Two level rollers, one above the other, guide a wet umbilical as it leaves a reel. This piece is the running surface of one roller.

- Umbilical: 60 mm across, rubber covered, often gritty. It passes between the rollers, whose axes are 120 mm apart, and must not pinch.
- Ends: a turned journal is welded into each. Its plug is 45.7 mm across and 12 mm long, and its shoulder is 50 mm across.
- Bearings: centred 618 mm apart; the journals need 24 mm at each end of the running surface.
- Load: the umbilical is led slack. Allow 500 N at mid-length for a tug by hand.
- Rain and splashed dredging water; paint would be rubbed off.
- 120 a year.

Paint won't last under a gritty hose, so the tube is bare 304, passivated after welding.

With 50 mm rollers on axes 120 mm apart, the gap is 70 mm. That gives the 60 mm umbilical 10 mm of play. The 2 mm wall leaves a nominal 46 mm bore, 0.3 mm more than the 45.7 mm plug. Stock tube can't be trusted to keep that room: a wall 10% too thick takes 0.4 mm off the bore, and a welded tube's seam stands up inside. So each end is bored to 46 mm, 15 mm deep, for the 12 mm plug.

Bending is small: 500 N in the middle of 618 mm gives 77 N m, and on 3.5 cm³ that is 22 MPa. The length is what the bearings leave, 618 − 2 × 24 = 570 mm. A tube of stock size is sawn square at both ends, bored there for the plugs and deburred, and that is all the work it needs.

The model, in CadQuery:

```python
"""Roller tube."""

import cadquery as cq

ROLLER_D = 50
ROLLER_WALL = 2
ROLLER_L = 570

tube = (
    cq.Workplane("XY")
    .workplane(offset=-ROLLER_L / 2)
    .circle(ROLLER_D / 2)
    .circle(ROLLER_D / 2 - ROLLER_WALL)
    .extrude(ROLLER_L)
)

result = tube
```
